We need the piece that ties the left foot to an unpowered ankle exoskeleton. It lies in a laced US 13 running shoe, under a foot 110 mm wide at the ball, and carries a spring's pull from behind the heel to the sole.

Datum is the ankle's centre: x rearward, z up. The underside is at z = -85. A hinge leaf 4 mm thick sits on each side, its inner face 53.15 mm from the middle. Each has a 25 mm round head on the ankle axis and two arms, 11 mm wide, with M4 threads at 18 and 27.5 mm radius. The inner leaf's arms point 45° forward and rearward of straight down; the outer leaf's, 18° forward and 72° rearward.

The spring hooks into an M5 eye bolt, shank 14 mm, at x = 137, z = -34. It pulls up with 200 N each stride and 370 N on a stair, with the toes 25° up. The bolt must adjust by 1.5 mm either way. Sweat is certain. Ten a year, each to one wearer's measure.

Every wearer needs a different shape and there are only ten a year, so I print it in PA12 powder. Sole, heel cup and lever are then one piece.

The lever is a U with an arm from each ankle side to a knob behind the heel. On a stair each arm carries 185 N, which 29 mm behind the ankle makes at most 185 × 108 mm = 20 N m. So its section is an upright oval there, 51 mm deep and 12.5 mm thick. It is hollow to save weight, with walls from 1.1 mm, and solid within 37 mm of the ankle, where the leaf screws clamp. Two 4.5 mm holes in each arm let the powder out.

The leaves drop into pockets from inside, behind 3.2 mm of wall. The sole is 1.2 mm under the arch and 4.3 mm toward the edges at the ball, where the side walls run out to make room for the foot. A hexagonal pocket under the knob keeps the eye bolt's lower nut from turning while the bolt is set.

The model, in CadQuery:

```python
"""Left foot frame."""

import math
import cadquery as cq

INNER, OUTER = 1, -1
SIDES = (OUTER, INNER)
ANKLE_HALF = 48  # inner face of the upper leaf: the pivots' heads stand 5.5 clear of ankle bones 80 wide
LEAF_T, LEAF_HEAD_D, LEAF_ARM_W, LEAF_ROOT_R = 4, 25, 11, 3.5
LEAF_HOLES = (18, 27.5)
LEAF_SCREW_HOLE = 4.5
LEAF_PLAY = 0.25  # round a leaf in its pocket
LEAF_WALL = 3.2  # frame between leaf and washer
LOWER_ARMS = (-45, 45)
LOWER_CLOCK = {OUTER: 27, INNER: 0}  # the lower leaf's middle, rearward from straight down
BUSH_FLANGE_T = 1
PIVOT_END_PLAY = 0.15
THRUST_T = 1
PIVOT_JOURNAL = BUSH_FLANGE_T + LEAF_T + THRUST_T + PIVOT_END_PLAY
LOWER_LEAF_Y = ANKLE_HALF - BUSH_FLANGE_T + PIVOT_JOURNAL
PIVOT_NUT_ROOM_D = 16
SOLE_Z, FOOT_WALL = -85, 1.4
FOOT_PLAN = [  # round the foot from the heel, by the inner side: x, y; shares of the ears' flare, of the arch, and of the wall's thicker top and foot
    (64, 0, 0, 0, 0, 0), (57, 20, 0.15, 0, 0.1, 0.1), (38, 34, 0.65, 0, 1.3, 0.4), (14, 38.5, 1, 0.1, 0.7, 0.05), (-14, 39.5, 1, 0.6, 0.7, 0),
    (-44, 42, 0.85, 1, 1.1, 0.05), (-78, 48, 0.5, 0.7, 1.1, 0.45), (-112, 56, 0.1, 0.2, 0.5, 0.7), (-148, 60, 0, 0, 0, 0.6), (-180, 48, 0, 0, 0, 0),
    (-190, 10, 0, 0, 0, 0), (-178, -34, 0, 0, 0, 0), (-148, -55, 0, 0, 0, 0.6), (-112, -58, 0.1, 0, 0.3, 0.9), (-78, -52, 0.45, 0, 1, 0.45),
    (-44, -44, 0.8, 0, 0.95, 0.05), (-14, -39.5, 1, 0, 0.7, 0), (14, -38.5, 1, 0, 0.7, 0.05), (38, -34, 0.65, 0, 1.3, 0.4), (57, -20, 0.15, 0, 0.1, 0.1),
]
FOOT_ROWS = [  # height above the sole, inset of the wall, flare of the ears, inset of the arch; more wall inside, toward its top and toward its foot
    (0, 13, 0, 12, 0, 6.5), (2, 8.5, 0, 11, 0, 5), (5.5, 4.5, 0, 9, 0, 3.4), (10.5, 1.6, 0.3, 6, 0, 2.2), (17, 0, 1.8, 3, 0, 1.8),
    (24, 0, 5, 1, 0.2, 1.6), (31, 0, 9.4, 0, 0.7, 1.5), (38, 0, 14, 0, 1.6, 1.5), (45, 0, 18, 0, 2.9, 1.5), (52, 0, 20.6, 0, 3.9, 1.5),
    (60, 0, 21.8, 0, 4.2, 1.5), (68, 0, 22, 0, 4.4, 1.5), (76, 0, 21.8, 0, 4.2, 1.5), (84, 0, 21, 0, 3.2, 1.5),
]
SOLE_EDGE_Y, SOLE_SECTION_STEP, SOLE_LEAST = 40, 17, 1
SOLE_ROWS = [  # the sole is dished, and thickest where the walls run out into it: x, thickness in the middle and at SOLE_EDGE_Y
    (-170, 1.4, 2), (-150, 2, 3.8), (-128, 2.2, 4.3), (-105, 1.8, 3.4), (-75, 1.2, 1.8), (-40, 1.2, 1.3), (0, 1.3, 1.8), (30, 1.7, 2.6), (68, 1.8, 2.6),
]
FOOT_RIM = [  # the upper edge, from the heel forward: x, z, radius. The walls run out beside the ball of the foot
    (80, -56, 0), (48, -50, 30), (24, -22, 10), (13, -8, 0), (-25, -9, 12),
    (-54, -39, 90), (-118, -63, 80), (-156, -82, 0), (-200, -82, 0),
]
FOOT_FRONT = [(80, -80, 0), (80, 80, 0), (-135, 80, 0), (-166, 25, 60), (-155, -45, 30), (-125, -80, 0)]  # the sole ends along the toe joints: x, y, radius
LEVER_ROWS = [  # one arm, from inside the ear to the tip: x, half width, top, bottom, thickness, top drawn in, bottom drawn in
    (-3, 58, -15, -33, 2, 0, 0.6), (11, 57.6, -4, -45, 7.4, 0, 4), (29, 56, 0, -51, 12.5, 0, 6), (54, 49, -8, -52, 13, 0, 3),
    (82, 35, -14, -54, 12.5, 1, 0), (106, 21, -15, -57, 12, 3, 0), (123, 15, -22, -58, 11, 2, 0),
    (134, 9, -37, -58, 12, 0, 0), (138, 0, -47, -57, 12, 0, 0),
]
LEVER_OVAL = [  # its section: across, up
    (1, 0), (0.92, 0.55), (0.58, 0.9), (0, 1), (-0.58, 0.9), (-0.92, 0.55),
    (-1, 0), (-0.92, -0.55), (-0.58, -0.9), (0, -1), (0.58, -0.9), (0.92, -0.55),
]
LEVER_SECTIONS = 40
LEVER_SOLID_R = 37  # round the ankle, where the leaves' screws clamp
LEVER_HOLLOW = [  # section, wall, upper and lower rim: they follow the bending moment
    (3, 3.4, 6, 6), (5, 2.2, 2.6, 5), (8, 1.5, 2, 5.5), (10, 1.3, 1.7, 4), (13, 1.1, 1.5, 2), (15, 1.1, 1.7, 1.8), (17, 1.3, 4, 1.8), (18, 2, 6, 2),
]
LEVER_ESCAPE_D, LEVER_ESCAPES = 4.5, (8, 16)  # it is thick and hollow, with ways out for the powder at these sections
ANCHOR, ANCHOR_LEAN = (137, -34), 8  # where the spring hooks in; the eye bolt's forward lean
EYE_D = 7
EYE_WIRE = 3
EYE_THREAD = 5
EYE_SHANK = 14
EYE_COLLAR_T = 1.5
EYE_SET = 1.5  # the bolt screws in or out so far from its middle setting; the upper nut locks it
NUT_FLATS, EYE_NUT_H, EYE_NUT_PLAY, EYE_GRIP = 8, 2.7, 0.15, 5
EYE_BOSS_D, EYE_BOSS_H, EYE_BOSS_R = 21, EYE_SHANK - EYE_NUT_H + 0.7, 5
SPRING_WIRE = 3
SPRING_D = 19.5


def polar(radius, angle, centre=(0, 0)):
    return centre[0] + radius * math.cos(math.radians(angle)), centre[1] + radius * math.sin(math.radians(angle))


def left_of(v):
    """A flat vector turned a quarter to its left."""
    return cq.Vector(-v.y, v.x)


def rounded(outline, corners):
    """A closed outline through corners (x, y, radius), each rounded by its own radius."""
    points = [cq.Vector(x, y) for x, y, _ in corners]
    for k, (here, (_, _, radius)) in enumerate(zip(points, corners)):
        go = outline.lineTo if k else outline.moveTo
        if not radius:
            outline = go(here.x, here.y)
            continue
        back, on = (points[k - 1] - here).normalized(), (points[(k + 1) % len(points)] - here).normalized()
        half = back.getAngle(on) / 2
        reach, crown = radius / math.tan(half), radius / math.sin(half) - radius
        start = here + back * reach
        outline = go(start.x, start.y).threePointArc(here + (back + on).normalized() * crown, here + on * reach)
    return outline.close()


def eased(rows, at):
    """The row at that value of the first column, on curves that pass through the rows and never overshoot them."""
    k = max(i for i in range(len(rows) - 1) if i == 0 or rows[i][0] <= at)
    rates = [[(v - u) / (b[0] - a[0]) for u, v in zip(a, b)] for a, b in zip(rows, rows[1:])]
    slopes = [rates[0], *([2 * p * q / (p + q) if p * q > 0 else 0 for p, q in zip(a, b)] for a, b in zip(rates, rates[1:])), rates[-1]]
    h = rows[k + 1][0] - rows[k][0]
    t = (at - rows[k][0]) / h
    return [
        (1 + 2 * t) * (1 - t) ** 2 * a + t * (1 - t) ** 2 * h * p + t * t * (3 - 2 * t) * b + t * t * (t - 1) * h * q
        for a, b, p, q in zip(rows[k], rows[k + 1], slopes[k], slopes[k + 1])
    ]


def spline(points, closed=False, pace=None):
    """A curve through points; curves of one loft share their pace, so that the skin doesn't twist."""
    return cq.Edge.makeSpline(points, periodic=closed, parameters=pace or list(range(len(points) + closed)))


def pace_of(points):
    return [sum((b - a).Length for a, b in zip(points[:k], points[1:])) for k in range(len(points))]


def leaf_outline(outline, arms, grow=0):
    """A hinge leaf: its round head, and an arm at each of the angles."""
    head_r, half_w, root_r = LEAF_HEAD_D / 2 + grow, LEAF_ARM_W / 2 + grow, LEAF_ROOT_R - grow
    reach = LEAF_HOLES[-1]
    root_y = half_w + root_r
    root_x = math.sqrt((head_r + root_r) ** 2 - root_y**2)
    spread = math.degrees(math.atan2(root_y, root_x))  # from an arm's middle to where its root meets the head
    crown_x, crown_y = polar(root_r, 135 - spread / 2, (root_x, -root_y))

    outline = outline.moveTo(*polar(head_r, arms[0] - spread))
    for arm, following in zip(arms, (*arms[1:], arms[0] + 360)):
        c, s = math.cos(math.radians(arm)), math.sin(math.radians(arm))

        def at(x, y):
            return x * c - y * s, x * s + y * c

        outline = (
            outline.threePointArc(at(crown_x, crown_y), at(root_x, -half_w))
            .lineTo(*at(reach, -half_w))
            .threePointArc(at(reach + half_w, 0), at(reach, half_w))
            .lineTo(*at(root_x, half_w))
            .threePointArc(at(crown_x, -crown_y), polar(head_r, arm + spread))
            .threePointArc(polar(head_r, (arm + following) / 2), polar(head_r, following - spread))
        )
    return outline.close()


def leaf_holes(arms):
    return [polar(radius, angle) for angle in arms for radius in LEAF_HOLES]


def lower_seat(side):
    clock = math.radians(LOWER_CLOCK[side])
    return cq.Plane(origin=(0, side * LOWER_LEAF_Y, 0), xDir=(math.sin(clock), 0, -math.cos(clock)), normal=(0, side, 0))


def shifted(corners, by):
    """An open run of corners moved to its left."""
    points, out = [cq.Vector(x, y) for x, y in corners], []
    for k, here in enumerate(points):
        before = (here - points[k - 1] if k else points[1] - here).normalized()
        after = (points[k + 1] - here).normalized() if k < len(points) - 1 else before
        moved = here + left_of(before + after) * (by / (1 + before.dot(after)))
        out.append((moved.x, moved.y))
    return out


EYE_CENTRE_Z = EYE_COLLAR_T + EYE_WIRE * 2 / 3 + EYE_D / 2
ANCHOR_PLANE = cq.Plane(
    origin=(ANCHOR[0], 0, ANCHOR[1]),
    xDir=(0, 1, 0),
    normal=(-math.sin(math.radians(ANCHOR_LEAN)), 0, math.cos(math.radians(ANCHOR_LEAN))),
)
EYE_SEAT = cq.Workplane(ANCHOR_PLANE).workplane(offset=SPRING_WIRE / 2 - EYE_D / 2 - EYE_CENTRE_Z - EYE_SET - EYE_NUT_H).plane


def leaf_fixings(seat, arms):
    """Bosses, spot faces and holes for the screws of one leaf."""

    def cylinders(start, radius, height):
        return (
            cq.Workplane(seat)
            .workplane(offset=start)
            .pushPoints(leaf_holes(arms))
            .cylinder(height, radius, centered=(True, True, False))
        )

    face = LEAF_T + LEAF_WALL
    bosses = cylinders(LEAF_T + 0.5, LEAF_ARM_W / 2 - 0.4, LEAF_WALL - 0.5)
    holes = cylinders(face, LEAF_ARM_W / 2 - 0.6, 4).union(cylinders(LEAF_T - 1, LEAF_SCREW_HOLE / 2, LEAF_WALL + 1))
    return bosses, holes


def foot_section(height, inset, flare, arch, *more):
    points = []
    for k, (x, y, ear, instep, *shares) in enumerate(FOOT_PLAN):
        inward = left_of((cq.Vector(*FOOT_PLAN[(k + 1) % len(FOOT_PLAN)][:2]) - cq.Vector(*FOOT_PLAN[k - 1][:2])).normalized())
        thicker = sum(wall * share for wall, share in zip(more, shares))
        points.append(cq.Vector(x, y + math.copysign(flare * ear, y), SOLE_Z + height) + inward * (inset + arch * instep + thicker))
    return cq.Wire.assembleEdges([spline(points, closed=True)])


def foot_inside_rows():
    """The rows moved inward by the wall, square to the heel's round edge."""
    edge = shifted([(-inset, height) for height, inset, *_ in FOOT_ROWS], FOOT_WALL)
    return [(height if k else SOLE_LEAST, -inset, *row[2:]) for k, ((inset, height), row) in enumerate(zip(edge, FOOT_ROWS))]


def sole_section(x):
    _, middle, edge = eased(SOLE_ROWS, x)
    y, top = 2 * SOLE_EDGE_Y, middle + (edge - middle) * 2**2
    return (
        cq.Workplane("YZ", origin=(x, 0, SOLE_Z))
        .moveTo(-y, top)
        .threePointArc((0, middle), (y, top))
        .lineTo(y, 0)
        .lineTo(-y, 0)
        .close()
        .val()
    )


def foot_room():
    room = cq.Solid.makeLoft([foot_section(*row) for row in foot_inside_rows()])
    sole = cq.Solid.makeLoft([sole_section(x) for x in range(SOLE_ROWS[0][0], SOLE_ROWS[-1][0] + 1, SOLE_SECTION_STEP)])
    return cq.Workplane(obj=room).cut(sole)


def lever_section(k, wall=0, upper_rim=0, lower_rim=0):
    """An upright oval along the U, counted from the outer ear round the tip to the inner ear; less wall and rims, that of its hollow."""
    rows = [*((x, -y, *rest) for x, y, *rest in LEVER_ROWS), *LEVER_ROWS[-2::-1]]
    corners = [cq.Vector(x, y) for x, y, *_ in rows]
    pace = pace_of(corners)
    path, along = spline(corners, pace=pace), pace[-1] * k / LEVER_SECTIONS
    _, top, bottom, thick, top_in, bottom_in = eased([(s, *row[2:]) for s, row in zip(pace, rows)], along)
    at = path.positionAt(along, mode="parameter")
    inward, points = left_of(path.tangentAt(along, mode="parameter")), []
    for across, share in LEVER_OVAL:
        up = share * (1 - 2 * (upper_rim if share > 0 else lower_rim) / (top - bottom))
        tuck = top_in * up**2 if up > 0 else -bottom_in * up**3
        points.append(at + inward * (across * (thick / 2 - wall) + tuck) + cq.Vector(0, 0, (top + bottom + up * (top - bottom)) / 2))
    return cq.Wire.assembleEdges([spline(points, closed=True)])


def lever_hollow():
    """The room in each arm, with a way out for the powder at both ends, on the side toward the shoe."""
    steps = range(LEVER_HOLLOW[0][0], LEVER_HOLLOW[-1][0] + 1)
    hollow = cq.Workplane("XY")
    for first, way in ((0, 1), (LEVER_SECTIONS, -1)):
        arm = {k: lever_section(first + way * k, *eased(LEVER_HOLLOW, k)[1:]) for k in steps}
        hollow = hollow.union(cq.Solid.makeLoft(list(arm.values())))
        for face in (cq.Face.makeFromWires(arm[k]) for k in LEVER_ESCAPES):
            centre, across = face.Center(), face.normalAt().cross(cq.Vector(0, 0, 1))
            toward_shoe = across * -math.copysign(1, across.y * centre.y)
            hollow = hollow.union(cq.Solid.makeCylinder(LEVER_ESCAPE_D / 2, 8, centre, toward_shoe))
    return hollow.cut(cq.Workplane("XZ").circle(LEVER_SOLID_R).extrude(100, both=True))


def round_ended(seat, diameter, height, radius):
    """A cylinder that hangs from its seat, with its lower edge rounded."""
    return seat.circle(diameter / 2).extrude(-height).faces("<Z").edges().fillet(radius)


def eye_boss():
    """The round knob in which the lever's arms meet."""
    boss = round_ended(cq.Workplane(EYE_SEAT), EYE_BOSS_D, EYE_BOSS_H, EYE_BOSS_R)
    return boss.faces(">Z").edges().fillet(EYE_BOSS_R / 2)


def make_left_foot_frame():
    # Sole plate, heel cup and ears
    frame = cq.Workplane(obj=cq.Solid.makeLoft([foot_section(*row[:4]) for row in FOOT_ROWS])).cut(foot_room())
    above_rim = rounded(cq.Workplane("XZ"), [*FOOT_RIM, (FOOT_RIM[-1][0], 10, 0), (FOOT_RIM[0][0], 10, 0)])
    frame = frame.cut(above_rim.extrude(100, both=True))
    frame = frame.intersect(rounded(cq.Workplane("XY", origin=(0, 0, SOLE_Z - 1)), FOOT_FRONT).extrude(100))
    # Heel lever
    frame = frame.union(cq.Solid.makeLoft([lever_section(k) for k in range(LEVER_SECTIONS + 1)]))
    frame = frame.cut(lever_hollow())
    frame = frame.union(eye_boss())
    frame = frame.cut(round_ended(cq.Workplane(EYE_SEAT).workplane(offset=40), SPRING_D + 2, 40, 3))  # room for the spring's hook
    frame = frame.cut(cq.Workplane(EYE_SEAT).circle(EYE_THREAD / 2 + 0.25).extrude(-30))
    frame = frame.cut(  # keeps the lower nut from turning
        cq.Workplane(EYE_SEAT)
        .workplane(offset=-EYE_GRIP)
        .polygon(6, (NUT_FLATS + 2 * EYE_NUT_PLAY) / math.cos(math.pi / 6))
        .extrude(-EYE_SHANK)
    )
    for side in SIDES:
        seat = lower_seat(side)
        bosses, holes = leaf_fixings(seat, LOWER_ARMS)
        pocket = leaf_outline(cq.Workplane(seat).workplane(offset=LEAF_T), LOWER_ARMS, LEAF_PLAY).extrude(-(LEAF_T + 6))
        nut_room = cq.Workplane(seat).circle(PIVOT_NUT_ROOM_D / 2).extrude(20)
        frame = frame.union(bosses).cut(holes).cut(pocket).cut(nut_room)
    return frame


result = make_left_foot_frame()
```
